Needed: a stand for the electrical distributor of a handling cell, 40 a year.

- It stands on a 12 mm steel deck and is welded there.
- The distributor weighs 5 kg and is 200 mm deep, 120 mm wide and 240 mm high. It hangs on one upright face by lugs 40 mm wide and 10 mm thick, 296 mm high overall.
- Its two M6 x 16 screws are 270 mm apart, one above the other. Their middle is 242.5 mm above the deck.
- Cables plug into the box's side; allow for a 300 N pull, up to 330 mm above the deck.
- The screws go in from the front only: nobody can hold a nut behind.
- Fine wood dust settles on the deck.

With no access behind the face, the screws must find thread in the stand itself. That sets the wall. Tube of 100 x 100 x 5 mm gives M6 five turns, and the screws reach 6 mm past the lugs, so they use all of it. A 3 mm wall would give only three turns.

The pull on a cable makes 300 x 0.33 = 99 N m at the deck. Over 54,200 mm³ that is 1.8 MPa, and S235 yields at 235 MPa. With a second moment of 2,710,000 mm⁴ the tube bends by 300 x 330³ / (3 x 210,000 x 2,710,000) = 0.006 mm at that height, so the stand is stiff enough for plugs to be pushed in one-handed.

It is S235, sawn to 485 mm, with the two holes tapped through one wall, 135 mm above and below the middle. The box's lugs thus end about 94 mm above the deck, clear of settled dust. The top stays open for a cap, so welding the foot traps no air.

The model, in OpenSCAD:

```openscad
// Box stand. z = 0 is the middle of its length, 242.5 mm above the deck, and the box hangs on the +x face. DECK_TOP and STAND_TOP are heights above the floor.

$fn = 96;

SKID_TUBE = [120, 120, 8];
SKID_Z = 203;
DECK = 12;
DECK_TOP = SKID_Z + SKID_TUBE[1] / 2 + DECK;
FRAME_TUBE = [100, 100, 5];
STAND_TOP = 760;
BOX_SCREW = 6;
BOX_SCREW_PITCH = 270;
eps = 0.01;

length = STAND_TOP - DECK_TOP;
width = FRAME_TUBE[0];
height = FRAME_TUBE[1];
wall = FRAME_TUBE[2];

module rounded_rectangle(width, height, radius) {
    offset(r = radius)
        square([width - 2 * radius, height - 2 * radius], center = true);
}

module tube() {
    linear_extrude(height = length, center = true)
        difference() {
            rounded_rectangle(width, height, 2 * wall);
            rounded_rectangle(width - 2 * wall, height - 2 * wall, wall);
        }
}

module box_screws() {
    for (z = [-BOX_SCREW_PITCH / 2, BOX_SCREW_PITCH / 2])
        translate([width / 2 - wall - eps, 0, z])
            rotate([0, 90, 0])
                cylinder(d = BOX_SCREW, h = wall + 2 * eps);
}

difference() {
    tube();
    box_screws();
}
```
